A gimbal motor's front bearing sits in an end bell, open toward the output flange. When the gimbal hangs from its aircraft, the weight pulls the bell off the bearing. This part holds the two together.

- Bearing: 6804, 32 mm outside. Its outer ring is 28.2 mm inside and flush with the bell's face. The inner ring, 23.8 mm outside, turns.
- Bell face: 51 mm across, with four M2.5 threads on a 40 mm circle.
- The output flange, 33 mm across, turns 2 mm above the bell's face. It must not touch.
- A 23 mm shaft shoulder turns in the middle.
- Axial load: 100 N, doubled in rough handling.
- 900 a year, three in each gimbal.

The 2 mm under the turning flange settles the thickness. At 1.5 mm the part clears the flange by 0.5 mm, while a 2 mm sheet would touch. A flat ring does the whole job, so it is laser-cut from 6061 sheet and needs no machining.

The bore is 29 mm. It covers 1.5 mm of the bearing's outer ring all round and stays clear of the shields and the turning inner ring. The outside is 46 mm, inside the bell's 51 mm face.

Four 2.9 mm holes take M2.5 screws. Their heads stand above the ring but lie outside the 33 mm flange, with 1.2 mm to spare. At 200 N each screw carries 50 N. Spread round the bearing, the load bends the ring by about 2 N/mm × 5 mm, or some 30 MPa. Between the screws it is higher, still well within 6061.

CAD program (CadQuery, mm):

```python
"""Bearing retainer."""

import math
import cadquery as cq

CLEAR = {2: 2.2, 2.5: 2.9, 3: 3.4}
FRONT_BEARING = (20, 23.8, 28.2, 32, 7)
COVER_PCD = 40
COVER_D = 46
COVER_T = 1.5


def polar(r, angle):
    return r * math.cos(math.radians(angle)), r * math.sin(math.radians(angle))


COVER_HOLES = [polar(COVER_PCD / 2, 45 + 90 * k) for k in range(4)]

ring = (
    cq.Workplane("XY")
    .circle(COVER_D / 2)
    .circle(FRONT_BEARING[2] / 2 + 0.4)
    .pushPoints(COVER_HOLES)
    .circle(CLEAR[2.5] / 2)
    .extrude(COVER_T)
)

result = ring
```
